This side of a toy bank carries its drive, arm axis and head hinge, and stands it on its foot. Places are (rearward, up) in mm from one point on the table. Tongues 3 mm thick arrive from the chest, 9.6 high at (-28.5, 43) and (-28.5, 72.5); the back, 13.1 at (39, 67.5); and the cell board, 9.6 at (42, 43), pushed in from behind. The floor's top is at 31.5, open from 2 to 29.5, with a screw at -6.5. The foot plate's top is at 5, with a 10 mm slot at 20.5 and a screw at 11.5. A 2 mm rod, also fitted from above, turns at (-5.5, 64) and pushes 11 N back and 3 N up. The head shuts at 84.5 and turns on a 3 mm square pivot at (39, 86.5). A 15 mm drive neck passes at (26.3, 71). Switch screws sit at (16.95, 40.5) and (26.45, 40.5), a stop bolt at (-1.3, 44.2). Yearly need: 20,000.

Wall, leg, bearing and hinge all lie in one plane, so one panel of 3 mm plywood does the work, laser cut without a tool. The leg runs down through the floor's opening and ends in a tenon for the foot plate.

The rod's seat is 2.3 mm wide. Its slot from the top edge lies 0.6 mm further forward, and a finger 2 mm wide and 15.2 mm long hangs beside it, its end standing over the rod. Fitting the rod bends the finger 0.35 mm: 3 x 8000 x 2 x 0.35 / (2 x 15.2²) = 36 MPa, against about 45 for the plywood. Without the finger, the upward push could lift the rod out.

The ear's 4.6 mm hole clears the square pivot's 4.24 mm diagonal. The 15.8 mm drive hole runs clear of the neck and backs it if the drive is forced. Two sprung jaws grip the cell board. There are no corner screws: tenons, floor and foot plate hold the wall.

The model, in CadQuery:

```python
"""Left wall. The drive side. It has no corner screws: its tenons, the floor and the foot plate hold it."""

import cadquery as cq
from math import cos, radians, sin, tan


def step(point, length, angle):
    """The point that lies length away in the direction angle."""
    return point[0] + length * cos(radians(angle)), point[1] + length * sin(radians(angle))


def pair(x, y):
    """A point and its mirror image."""
    return [(-x, y), (x, y)]


PLY = 3
SLOT_PLAY = 0.1  # across a mortise
GRIP = 0.1  # sprung tenons and pushed-on plastic parts are at least this much tight
LEAD_IN = 0.4
TENON, TENON_WEB = 9.5, 4.5  # width, and the web between the two relief cuts
RELIEF, RELIEF_DEPTH, RELIEF_FOOT = 0.3, 2.8, 2.8
PILOT = 1.6
SCREW_SLOT_DEPTH = 4.7
SMALL_HOLE, SMALL_PILOT = 2.3, 1.4  # for the 2 mm screws
ROD_D = 2
ROD_HOLE = 2.3
FRONT, BACK = -30, 40.5  # outer faces of the front and back panels
FRONT_Y, BACK_Y = FRONT + PLY / 2, BACK - PLY / 2
REAR = BACK + PLY
CHEEK, CHEEK_SLANT = 3.5, 7  # the walls stand out in front
PAD_T = 2
Z_FOOT = PAD_T + PLY
Z_FLOOR = 31.5
Z_SEAM = 84.5
LEG_Y = (2, 29.5)
LEG_TENON, LEG_TENON_Y, LEG_SCREW_Y = 10, 20.5, 11.5
CHEST_TENON_Z = (43, 72.5)
FLOOR_SCREW_Y = -6.5
BACK_TENON = 13
BACK_TENON_Z = 67.5
BOARD_TENON_Z = 43
BOARD_JAW = 2.6
FINGER, FINGER_ROOT, FINGER_GAP = 2, 80.5, 2  # the catch over the arm rod
FINGER_BARB, BARB_RAMP, BARB_OVER_ROD = 0.65, 6, 0.3  # the rod bends the finger 0.35 on its way in
SLOT_AHEAD, SEAT_RAMP = 0.6, 30  # the slot lies ahead of the seat, which brings the barb over the rod's crown
EAR_R, EAR_HOLE = 5.7, 4.6
BOX_WIDTH = 22.4
COUPLING_NECK_D = 15
COUPLING_HOLE = COUPLING_NECK_D + 0.8  # in the left wall, which backs the neck if the cam is forced
A1 = (BACK - PLY - BOX_WIDTH / 2, 71)  # cam
A2 = (-5.5, 64)  # arms
A5 = (BACK_Y, 86.5)  # head hinge
ARM_DROOP = 5
ARM_LIFT = 54
TAIL_END = 20
TAIL_R = 4
SWITCH_AT = (21.7, 40.5)
SWITCH_HOLES = 9.5
STOP_D = 12
STOP_AT = step(step(A2, TAIL_END - TAIL_R, ARM_DROOP - ARM_LIFT), TAIL_R + STOP_D / 2, ARM_DROOP - ARM_LIFT - 80)  # the 12 mm washers on this bolt stop the round heel of the arm's tail
SIDES = (-1, 1)
SWITCH_SCREWS = [(SWITCH_AT[0] + side * SWITCH_HOLES / 2, SWITCH_AT[1]) for side in SIDES]
DOWN = 180
RIGHT = 270


def edge_plane(place, facing):
    """A workplane at an edge of the wall, with local y pointing out of it."""
    return cq.Workplane("XY", origin=(*place, 0)).transformed(rotate=(0, 0, facing))


def tab(place, facing, width):
    """A tab of one thickness with led-in corners, standing on the local x axis."""
    half = width / 2
    return (
        edge_plane(place, facing)
        .polyline([(-half, 0), (half, 0), (half, PLY - LEAD_IN), (half - LEAD_IN, PLY), (LEAD_IN - half, PLY), (-half, PLY - LEAD_IN)])
        .close()
        .extrude(PLY)
    )


def relief_cuts(place, facing, web, start, depth, foot):
    """Two cuts from start to depth inside the edge, which then turn outward (or inward, if foot is negative)."""
    cuts = (
        edge_plane(place, facing)
        .pushPoints(pair(web / 2, (start - depth) / 2))
        .rect(RELIEF, start + depth + RELIEF)
        .extrude(PLY)
    )
    feet = (
        edge_plane(place, facing)
        .pushPoints(pair((web + foot) / 2, -depth))
        .rect(abs(foot), RELIEF)
        .extrude(PLY)
    )
    return cuts.union(feet)


def edge_slot(place, facing, width, depth):
    """A slot in from the edge, with a flared mouth."""
    slot = edge_plane(place, facing).rect(width, 2 * depth).extrude(PLY)
    mouth = (
        edge_plane(place, facing)
        .polyline([*pair(width / 2, -LEAD_IN), *pair(width / 2 + LEAD_IN, 0)[::-1]])
        .close()
        .extrude(PLY)
    )
    return slot.union(mouth)


def screw_slot(place, facing):
    """The screw through the floor or the foot plate bites its flanks."""
    return edge_slot(place, facing, PILOT, SCREW_SLOT_DEPTH)


def mortises(places, length=TENON):
    return cq.Workplane("XY").pushPoints(places).rect(PLY + SLOT_PLAY, length).extrude(PLY)


def holes(places, d):
    return cq.Workplane("XY").pushPoints(places).circle(d / 2).extrude(PLY)


def panel(x0, x1, y0, y1):
    return cq.Workplane("XY", origin=(x0, y0, 0)).box(x1 - x0, y1 - y0, PLY, centered=False)


def body_side():
    """What both walls share, drawn in (y, z): leg, hinge ear, rod slot and joints."""
    slot_y = [A2[0] - SLOT_AHEAD + side * ROD_HOLE / 2 for side in SIDES]
    finger_y, finger_tip = slot_y[1] + FINGER, A2[1] + ROD_D / 2 + BARB_OVER_ROD
    seat_front, seat_rear = step(A2, ROD_HOLE / 2, 180 + SEAT_RAMP), step(A2, ROD_HOLE / 2, 0)
    seat_bottom = step(A2, ROD_HOLE / 2, 270)
    ramp_top = (slot_y[0], seat_front[1] + (seat_front[0] - slot_y[0]) / tan(radians(SEAT_RAMP)))
    body = (
        cq.Workplane("XY")
        .polyline([(FRONT, Z_FLOOR), (REAR, Z_FLOOR), (REAR, Z_SEAM), (FRONT, Z_SEAM),
                   (FRONT - CHEEK, Z_SEAM - CHEEK_SLANT), (FRONT - CHEEK, Z_FLOOR + CHEEK_SLANT)])
        .close()
        .extrude(PLY)
        .union(panel(*LEG_Y, Z_FOOT, Z_FLOOR))
        .union(holes([A5], 2 * EAR_R))
        .union(panel(A5[0] - EAR_R, A5[0], Z_SEAM, A5[1]))
        .cut(holes([A5], EAR_HOLE))
    )

    # The arm rod slides down this slot and back into its seat, where the end of a sprung finger stands on it like a pawl
    rod_slot = (
        cq.Workplane("XY")
        .moveTo(slot_y[0] - 2 * LEAD_IN, Z_SEAM)
        .lineTo(slot_y[0], Z_SEAM - 2 * LEAD_IN)
        .lineTo(*ramp_top)
        .lineTo(*seat_front)
        .threePointArc(seat_bottom, seat_rear)
        .lineTo(seat_rear[0], finger_tip)
        .lineTo(slot_y[1] - FINGER_BARB, finger_tip)
        .lineTo(slot_y[1] - FINGER_BARB, finger_tip + LEAD_IN)
        .lineTo(slot_y[1], finger_tip + BARB_RAMP)
        .lineTo(slot_y[1], Z_SEAM - 2 * LEAD_IN)
        .lineTo(slot_y[1] + 2 * LEAD_IN, Z_SEAM)
        .close()
        .extrude(PLY)
    )
    finger_gap = panel(finger_y, finger_y + FINGER_GAP, finger_tip, FINGER_ROOT).edges("|Z and >Y").fillet(2 * LEAD_IN)
    body = (
        body.cut(rod_slot)
        .cut(finger_gap)
        .cut(panel(A2[0], finger_y + FINGER_GAP, finger_tip - RELIEF, finger_tip))
    )

    # Two sprung jaws take the holder's board
    board_at = (REAR, BOARD_TENON_Z)
    body = (
        body.cut(edge_slot(board_at, RIGHT, TENON, PLY))
        .cut(relief_cuts(board_at, RIGHT, TENON + 2 * BOARD_JAW, 0, PLY + BOARD_JAW, -RELIEF_FOOT))
    )

    # The leg's tenon has cheeks that spring into their mortise
    leg_at = (LEG_TENON_Y, Z_FOOT)
    return (
        body.cut(mortises([(FRONT_Y, z) for z in CHEST_TENON_Z]))
        .cut(mortises([(BACK_Y, BACK_TENON_Z)], BACK_TENON))
        .cut(screw_slot((FLOOR_SCREW_Y, Z_FLOOR), DOWN))
        .union(tab(leg_at, DOWN, LEG_TENON + GRIP))
        .cut(relief_cuts(leg_at, DOWN, LEG_TENON - TENON + TENON_WEB, PLY, RELIEF_DEPTH, RELIEF_FOOT))
        .cut(screw_slot((LEG_SCREW_Y, Z_FOOT), DOWN))
    )


result = (
    body_side()
    .cut(holes([A1], COUPLING_HOLE))
    .cut(holes(SWITCH_SCREWS, SMALL_PILOT))
    .cut(holes([STOP_AT], SMALL_HOLE))
)
```
